The electronics at the back of a robot joint need a cover that the customer can take off, 1,000 a year. It sits on a flat step 75 mm across with six M2 threads on a 71 mm circle; heights run from that step. The board is 64 mm across with its top at 5.8 mm, and the tallest connector on it reaches 11 mm. A power and a signal connector stand side by side at one edge, midway between two screws, their mouths from 9.1 mm on one side of the centre line to 9.3 mm on the other, and their plugs must go in from the side. The joint's length allows 20 mm here. It gets knocked about in handling but carries no load, in dry air of up to 80 °C.

A moulded cover would need a tool that 1,000 a year don't carry, so this one is turned outside from 6061-T6, hollowed on the mill and anodised.

The connectors set the height. The ceiling is at 11.3 mm, 0.3 mm above the tallest, and with a 1.2 mm roof the cover is 12.5 mm high. The side wall is 1.2 mm as well. That is too thin for a screw, so a 5.8 mm boss runs up the inside at each of the six, blended into the wall.

The heads sit in notches 4.2 mm wide and 2 mm deep that open to the edge, so nothing stands above the roof. The notches are cut while the piece is still solid.

For the plugs, a window 30 mm wide goes through the wall from the step up to the roof. It leaves over 5 mm beside each connector's mouth. In its middle the roof is relieved by another 0.5 mm. That relief reaches 11.8 mm and sets the chamfer round the top: one of 0.8 mm would start at 11.7 mm, so for 12 mm the roof would end in a 45° knife edge, just where fingers push the plugs in. The chamfer is therefore 0.4 mm, which starts at 12.1 mm and leaves the roof's edge a flat 0.3 mm high.

CAD program (CadQuery, mm):

```python
"""Driver cover."""

import cadquery as cq

EDGE = 0.2
M2 = 2
M2_5 = 2.5
M3 = 3
M4 = 4
CLEAR = {M2: 2.2, M2_5: 2.7, M3: 3.2, M4: 4.3}  # ISO 273 fine
BODY_D = 96
NOTCH_CORNER, NOTCH_CHAMFER = 0.8, 0.4
COVER_D, COVER_LENGTH, COVER_CHAMFER, COVER_WALL = 75, 12.5, 0.4, 1.2  # the chamfer stays clear of the roof's relief
COVER_SCREWS = 6
COVER_CIRCLE = 71
COVER_NOTCH, COVER_NOTCH_DEPTH = 4.2, 2
COVER_BOSS_D, COVER_BLEND = 5.8, 2.2
WINDOW_WIDTH = 30
ROOF_RELIEF, ROOF_RELIEF_DEPTH = 12, 0.5  # over the plugs, in the middle of the window


def notched_rim(d, circle, width, depth, count, start=0):
    """A disc with screw notches that open to its edge through rounded corners."""
    slots = (
        cq.Workplane("XY")
        .polarArray(circle / 2 + width, start, 360, count)
        .slot2D(3 * width, width)
        .extrude(-depth)
    )
    return (
        cq.Workplane("XY")
        .circle(d / 2)
        .extrude(-depth)
        .cut(slots)
        .edges("|Z")
        .filter(lambda e: e.Center().Length > d / 2 - 0.01)
        .fillet(NOTCH_CORNER)
    )


def screw_notches(d, circle, width, depth, count, start=0):
    """What the notches and their chamfers take from under a face at z = 0."""
    rim = notched_rim(d, circle, width, depth, count, start)
    low = width - 2 * EDGE
    high = width + 2 * (NOTCH_CHAMFER + EDGE)
    bevel = (
        cq.Workplane("XY", origin=(0, 0, -NOTCH_CHAMFER - EDGE))
        .slot2D(2 * width + low, low)
        .workplane(offset=NOTCH_CHAMFER + 2 * EDGE)
        .slot2D(2 * width + high, high)
        .loft(ruled=True)
        .val()
    )
    bevels = (
        cq.Workplane("XY")
        .polarArray(circle / 2 + width, start, 360, count)
        .eachpoint(lambda loc: bevel.moved(loc), True)
    )
    return cq.Workplane("XY").circle(d / 2 + width).extrude(-depth).cut(rim).union(bevels)


def bossed_room(d, height):
    """A round hollow that leaves a boss at each cover screw."""
    bosses = (
        cq.Workplane("XY")
        .polarArray(COVER_CIRCLE / 2, 0, 360, COVER_SCREWS)
        .circle(COVER_BOSS_D / 2)
        .extrude(height)
    )
    return cq.Workplane("XY").circle(d / 2).extrude(height).cut(bosses).edges("|Z").fillet(COVER_BLEND)


def cover_room(height):
    """The hollow of the driver cover with its window."""
    window = (
        cq.Workplane("XY")
        .box(WINDOW_WIDTH, BODY_D / 2, height, centered=(True, False, False))
        .translate((0, -BODY_D / 2, 0))
    )
    return bossed_room(COVER_D - 2 * COVER_WALL, height).union(window)


def roof_relief():
    return (
        cq.Workplane("XY", origin=(0, -COVER_D / 2, COVER_LENGTH - COVER_WALL))
        .rect(ROOF_RELIEF, ROOF_RELIEF)
        .extrude(ROOF_RELIEF_DEPTH)
        .edges("|Z")
        .fillet(COVER_BLEND)
    )


notches = screw_notches(COVER_D, COVER_CIRCLE, COVER_NOTCH, COVER_NOTCH_DEPTH, COVER_SCREWS)
relief = roof_relief()
cover = (
    cq.Workplane("XY")
    .circle(COVER_D / 2)
    .extrude(COVER_LENGTH)
    .faces("<Z")
    .edges()
    .chamfer(EDGE / 2)
    .faces(">Z")
    .edges()
    .chamfer(COVER_CHAMFER)
    .cut(cover_room(COVER_LENGTH - COVER_WALL))
    .cut(relief)
    .cut(notches.translate((0, 0, COVER_LENGTH)))
    .faces(">Z")
    .workplane(origin=(0, 0, COVER_LENGTH))
    .polarArray(COVER_CIRCLE / 2, 0, 360, COVER_SCREWS)
    .hole(CLEAR[M2])
)

result = cover
```
